A robotic mower's white shell is styled like a car, and this piece is the dark side window on its left: a deep, glossy recess. Datum: ground between the wheels; x left, y rear, z up, in mm.

- Opening in the shell: y −101 to 125 at its sharp corners, and −97 to 119 once they are rounded. Its upper edge arches from z 255 at the front to a crest of 270.4 at y 63; its lower edge crests at z 238, y 22. Corner radius 6.
- Along this outline, the shell has a rebate 1.2 deep, from 0.2 outside the outline to about 2 inside it. The wall is 3 thick.
- The shell's surface leans inward there, from about x 142 at z 226 to x 120 at z 287 near y 0; its surface data are supplied.
- Inside, the space is free outboard of x 85.
- No load but a hand or a twig. Rain must not get through. One per mower, 20,000 a year.

Depth makes the window, so this is a closed trough and not a flat plate. Its visible floor lies near x 109, roughly 24 mm behind the shell's surface at mid-length. It leans with the side of the car and stays well outboard of x 85.

Black PC comes out of a polished mould with a deep gloss and needs no paint. The trough has 2 mm walls with 0.7° of draft, and a rounded edge at the floor. Its visible radius is only 0.8 mm, so dirt there needs a soft brush, not just a cloth.

A lip 1.3 mm thick runs all round and lies in the shell's rebate, which leaves 0.1 mm for adhesive. Its outer face follows the shell and stands at most 0.2 mm proud, so no edge catches. The bond runs unbroken round the opening and the trough has no holes, so rain has no way in.

The part in CadQuery (millimetres):

```python
"""Left insert."""

import math
import cadquery as cq

TAIL_Y, TAIL_Z, TAIL_LEAN = 236, 276, 20


def on_tail(x, z, proud=0):
    return (x, TAIL_Y + proud + (TAIL_Z - z) * math.tan(math.radians(TAIL_LEAN)), z)


CAGE = [
    ((0, -259, 80), (0, -257, 135), (0, -254, 175), (0, -246, 184), (0, -205, 269)),
    ((48, -258, 80), (46, -256, 135), (44, -253, 175), (36, -245, 184), (27, -204, 269)),
    ((97, -253, 80), (93, -252, 135), (88, -248, 175), (65, -239, 188), (52, -197, 269)),
    ((131, -245, 80), (130, -241, 136), (125, -233, 176), (88, -225, 203), (74, -188, 269)),
    ((147, -237, 80), (146, -229, 139), (144, -213, 182), (98, -212, 211), (85, -178, 270)),
    ((151, -234, 80), (150, -225, 140), (148, -208, 184), (105, -198, 215), (91, -170, 271)),
    ((153, -229, 80), (152, -220, 141), (151, -202, 187), (111, -182, 217), (96, -159, 272)),
    ((170, -176, 80), (168, -173, 151), (166, -165, 206), (120, -150, 219), (104, -128, 275)),
    ((182, -91, 80), (180, -96, 166), (178, -101, 218), (132, -75, 224), (114, -59, 283)),
    ((181, 0, 80), (179, -8, 172), (174, -15, 217), (142, 11, 226), (120, 11, 287)),
    ((179, 62, 80), (175, 62, 163), (165, 68, 214), (148, 74, 224), (122, 72, 286)),
    ((176, 108, 80), (172, 108, 168), (155, 112, 210), (148, 116, 222), (122, 116, 283)),
    ((174, 145, 80), (168, 143, 201), (152, 147, 213), (145, 150, 227), (122, 150, 280)),
    ((172, 192, 80), (167, 192, 211), (148, 188, 221), (139, 185, 236), (121, 183, 277)),
    ((169, 242, 80), (165, 238, 193), (145, 226, 210), (136, 220, 229), (118, 210, 276)),
    *[((wide, 281 + bow, 80), on_tail(max(wide - 3, 0), 165, bow - 1), on_tail((wide + high) / 2, 196, bow), on_tail((wide + 2 * high) / 3, 216, bow), on_tail(high, 276, bow))
      for wide, high, bow in ((140, 106, 2), (108, 84, 6), (56, 44, 8), (0, 0, 9))]]  # the body's tail
BLENDS = ((20, 0.2), (4, 0.25), (11, 0.6))  # rounds at the belt, shoulder edge and shoulder root: length, and most share of a band
RECESS, RECESS_ARCS = ((-101, 125, 63, 270.4, 42), (97, -83, 22, 238, 37)), 9  # parabolas for its upper and lower edge: first and last y, crest, and run for a fall of 1
RECESS_OUTER, RECESS_INNER = 150, 92
REBATE, RIM_LAP, BOND = 1.2, 2, 0.1


def ring(points):
    """A closed, uniform cubic B-spline with these control points."""
    through = [(a + b * 4 + c) * (1 / 6) for a, b, c in zip(points, points[1:] + points[:1], points[2:] + points[:2])]
    tangents = [(points[2] - points[0]) * 0.5] + [None] * (len(points) - 1)
    edge = cq.Edge.makeSpline(through, tangents=tangents, periodic=True, parameters=list(range(len(points) + 1)), scale=False)
    return cq.Wire.assembleEdges([edge])


def flanks(inset):
    """The body's sides, lofted through rings of the cage and moved in by inset."""
    half = [[cq.Vector(*p) for p in row] for row in CAGE]
    rows = half[::-1] + [[cq.Vector(-p.x, p.y, p.z) for p in row] for row in half[1:-1]]
    level = lambda a, b, z: a + (b - a) * ((z - a.z) / (b.z - a.z))
    lines = []
    for before, row, after in zip(rows[-1:] + rows, rows, rows[1:] + rows):
        moved = []
        for j, p in enumerate(row):
            along = (p - before[j]).normalized() + (after[j] - p).normalized()
            below, above = (along.cross(row[i + 1] - row[i]).normalized() for i in (max(j - 1, 0), min(j, len(row) - 2)))
            moved.append(p + (below + above) * (inset / (1 + below.dot(above))))
        line = [level(*moved[:2], 60 - inset)]
        for a, p, b, (blend, share) in zip(moved, moved[1:], moved[2:], BLENDS):
            reach = min(blend, share * (a - p).Length, share * (b - p).Length)
            start, end = p + (a - p).normalized() * reach, p + (b - p).normalized() * reach
            line += [start, (start + end) * 0.25 + p * 0.5, end]
        lines.append(line + [level(*moved[-2:], 305)])
    rings = [ring(points) for points in zip(*lines)]
    straights = [cq.Solid.makeLoft(rings[k:k + 2], True) for k in range(0, len(rings), 3)]
    rounds = [cq.Solid.makeLoft(rings[k:k + 3]) for k in range(1, len(rings) - 2, 3)]
    sides = [face for band in straights + rounds for face in band.Faces()]
    ends = [cq.Face.makeFromWires(rings[0]), cq.Face.makeFromWires(rings[-1])]
    return cq.Solid.makeSolid(cq.Shell.makeShell(sides + ends)).fix()


def recess_outline(x):
    steps = [k / RECESS_ARCS for k in (0, 0.5, *range(1, RECESS_ARCS + 1))]
    edges = [[(y, z - ((y - crest) / run) ** 2) for y in (first + (last - first) * t for t in steps)] for first, last, crest, z, run in RECESS]
    sketch = cq.Workplane("YZ", origin=(x, 0, 0)).moveTo(*edges[-1][-1])
    for edge in edges:
        sketch = sketch.lineTo(*edge[0]).threePointArc(edge[1], edge[2])
        for point in edge[3:]:
            sketch = sketch.tangentArcPoint(point, relative=False)
    sketch = sketch.wire()
    return sketch.val().fillet2D(6, sketch.edges("%LINE").vertices().vals())


def plug(less):
    """A drafted prism through the recess, less than its outline all round."""
    outline = recess_outline(RECESS_OUTER).offset2D(-less)
    return (
        cq.Workplane("YZ", origin=(RECESS_OUTER, 0, 0))
        .add(outline)
        .toPending()
        .extrude(RECESS_INNER - RECESS_OUTER, taper=0.7)
    )


def lap(inset):
    """What lies within the recess's outline and outside the skin at that inset."""
    outer = RECESS_OUTER + 2
    return (
        cq.Workplane("YZ", origin=(outer, 0, 0))
        .add(recess_outline(outer))
        .toPending()
        .extrude(RECESS_INNER - outer)
        .cut(flanks(inset))
    )


RECESS_FLOOR = cq.Plane(origin=(107, 10, 250), xDir=(0.06, 1, 0), normal=(1, -0.06, 0.25))


def trough(wall):
    above_floor = cq.Workplane(RECESS_FLOOR).workplane(offset=wall).rect(400, 400).extrude(100)
    return plug(RIM_LAP + wall).intersect(above_floor).faces("<X").edges().fillet(2.8 - wall)


result = (
    trough(0)
    .union(lap(REBATE - BOND))
    .intersect(flanks(-0.2))
    .cut(trough(2))
)
```
